Closes a coolant tank and carries all its pipes. Heights count from the lip of the tank's neck.

- Neck: 100 mm outside, 94 mm inside, 24 mm high. It has one thread of 6 mm pitch, 104.4 mm over the crest, with a 15 degree bearing flank, centred from 4 to 12.7 mm below the lip.
- Gasket: sponge ring of 86 × 99 × 3 mm, pressed to 2 mm on the lip. It must stay in the cap when the cap is off.
- Hoses on top, in one row: 10 mm bore at 26 mm left, 19 mm in the middle, 10 mm at 26 mm right, each held by a clip.
- Below the left hose, a 12 mm plastic pipe of PP hangs to the tank's floor, joined for good.
- Room above: 100 mm.
- Coolant and its vapour; no pressure.
- 4,000 a year.

The hanging pipe is PP, so the cap is PP too and the two can be spin welded. The pipe's socket is 8 mm deep. At 4,000 a year I injection mould it in one piece, with a 2 mm top, a skirt of about 2.5 mm, and draft.

A full inside thread would need a mould that unscrews. I use four lugs instead, each 30 degrees long and following the thread's lead. Over each lug a window runs up through the top, and a blade of the mould reaches through it to form the bearing face. The windows start about 50 mm from the centre, at the outer edge of the neck's lip, so the gasket seals inside them and they cannot leak. The lugs reach 1.8 mm under the thread's crest.

The skirt ends 17 mm below the lip when fitted, clear of the neck's foot. A thin ring inside holds the gasket by its bore. A ring of 86 mm, the same as the bore, would not grip, and the gasket could drop out when the cap is off. So the ring is 88 mm across at its root and 87.8 mm at its tip, and the gasket stretches onto it by about 2 mm. There it measures about 88 × 101 mm, which covers the whole lip, and the ring stands 3 mm clear of the neck's inside.

The three spigots have a bead near the tip, with a straight part behind it where the clip sits.

The model, in CadQuery:

```python
"""Tank cap. z = 0 is the underside of its top, 2 mm above the neck's lip when fitted."""

from math import atan, degrees, pi, radians, tan
import cadquery as cq

HOSE = 10
FILL_HOSE = 19
BARB_L = 22
MOUTH_D = 100
GASKET_D = 86
GASKET_GRIP = 2  # the gasket's bore stretches by this onto its ring
GASKET_FREE = 3
GASKET_FITTED = 2
WALL = 2
ROOT_R = 0.6
PITCH = 6
THREAD_H = 2.2
THREAD_W = 3
THREAD_FLANK = 15
THREAD_TOP = 4
THREAD_TO = 530
CAP_H, CAP_LUGS, LUG_ANGLE, SPIGOT_Z = 19, (135, 225, 315, 405), 30, 5  # the cap's thread is four lugs
SPIGOT_X = 26
DIP_D = 12
DIP_SOCKET = 8
SPIGOTS = ((-SPIGOT_X, HOSE), (0, FILL_HOSE), (SPIGOT_X, HOSE))  # dip tube, filler, vent and overflow


def turned(*points, arc=360):
    """A body of revolution about z, from its (radius, z) outline."""
    return cq.Workplane("XZ").polyline(points).close().revolve(arc, (0, 0, 0), (0, 1, 0))


def thread_z(angle):
    """The middle of the neck's thread, from the lip."""
    return -THREAD_TOP - PITCH * (THREAD_TO - angle) / 360


def flank(out):
    """The thread's bearing flank, out from the neck."""
    return MOUTH_D / 2 + out, out * tan(radians(THREAD_FLANK)) - THREAD_W / 2


def on_thread(*points):
    """A section, swept round at each of the cap's lugs at the thread's height and lead."""
    lead = degrees(atan(PITCH / (pi * MOUTH_D)))
    half = MOUTH_D * tan(radians(LUG_ANGLE / 2))
    sector = (
        cq.Workplane("XY")
        .polyline([(0, 0), (MOUTH_D, -half), (MOUTH_D, half)])
        .close()
        .extrude(2 * CAP_H, both=True)
    )
    lug = (
        turned(*points, arc=2 * LUG_ANGLE)
        .rotate((0, 0, 0), (0, 0, 1), -LUG_ANGLE)
        .rotate((0, 0, 0), (1, 0, 0), lead)
        .intersect(sector)
    )
    return [
        lug.translate((0, 0, thread_z(angle) - GASKET_FITTED)).rotate((0, 0, 0), (0, 0, 1), angle)
        for angle in CAP_LUGS
    ]


def cap_windows():
    """The room over each lug, through which the mould forms its flank."""
    near, far = flank(0.3), flank(THREAD_H + 0.6)
    return on_thread(near, far, (far[0] + 0.4, CAP_H), (near[0] - 0.4, CAP_H))


def spigot(d):
    """The outline of a beaded spigot for a hose of bore d, from root to tip."""
    r = d / 2
    return [(r + 0.4, 0), (r + 0.4, 16), (r + 1, 16.6), (r + 1, 17.5), (r + 0.1, BARB_L)]


r, tip, root = MOUTH_D / 2 + THREAD_H + 0.3, flank(0.4), flank(THREAD_H + 1)
cap = turned((0, 0), (r, 0), (r + 0.2, -CAP_H), (r + WALL + 0.8, -CAP_H), (r + WALL + 0.5, WALL), (0, WALL))
cap = cap.edges(">Z").fillet(1.5)

lip = (GASKET_D + GASKET_GRIP) / 2  # holds the gasket
cap = cap.union(
    turned((lip, 0), (lip - 0.1, -GASKET_FREE - 1), (lip - 1.3, -GASKET_FREE - 1), (lip - 1.4, 0))
)

socket = cq.Vector(-SPIGOT_X, 0, -DIP_SOCKET)
cap = cap.union(
    cq.Workplane(obj=cq.Solid.makeCone(DIP_D / 2 + WALL - 0.3, DIP_D / 2 + WALL, DIP_SOCKET, socket))
)
cap = cap.cut(
    cq.Workplane(obj=cq.Solid.makeCone(DIP_D / 2 + 0.04, DIP_D / 2 - 0.04, DIP_SOCKET, socket))
)

for x, d in SPIGOTS:
    foot = cq.Solid.makeCone(d / 2 + 1.5, d / 2 + 1.3, SPIGOT_Z, cq.Vector(x, 0, 0))
    bore = cq.Solid.makeCone(d / 2 - 1.15, d / 2 - 1.4, SPIGOT_Z + BARB_L, cq.Vector(x, 0, 0))
    cap = (
        cap.union(cq.Workplane(obj=foot))
        .union(turned((0, 0), *spigot(d), (0, BARB_L)).translate((x, 0, SPIGOT_Z)))
        .cut(cq.Workplane(obj=bore))
    )

cap = (
    cap.edges("%CIRCLE")
    .filter(lambda e: -0.01 < e.Center().z < WALL + 0.01)
    .filter(lambda e: DIP_D / 2 < e.radius() < r + 0.1 and abs(e.radius() - lip) > 0.1)
    .fillet(ROOT_R)
)

for lug in on_thread(
    (tip[0], tip[1] + 0.1), (root[0], root[1] + 0.1), (root[0], root[1] - 3.6), (tip[0] + 0.1, tip[1] - 1.8)
):
    cap = cap.union(lug)
for window in cap_windows():
    cap = cap.cut(window)

result = cap
```
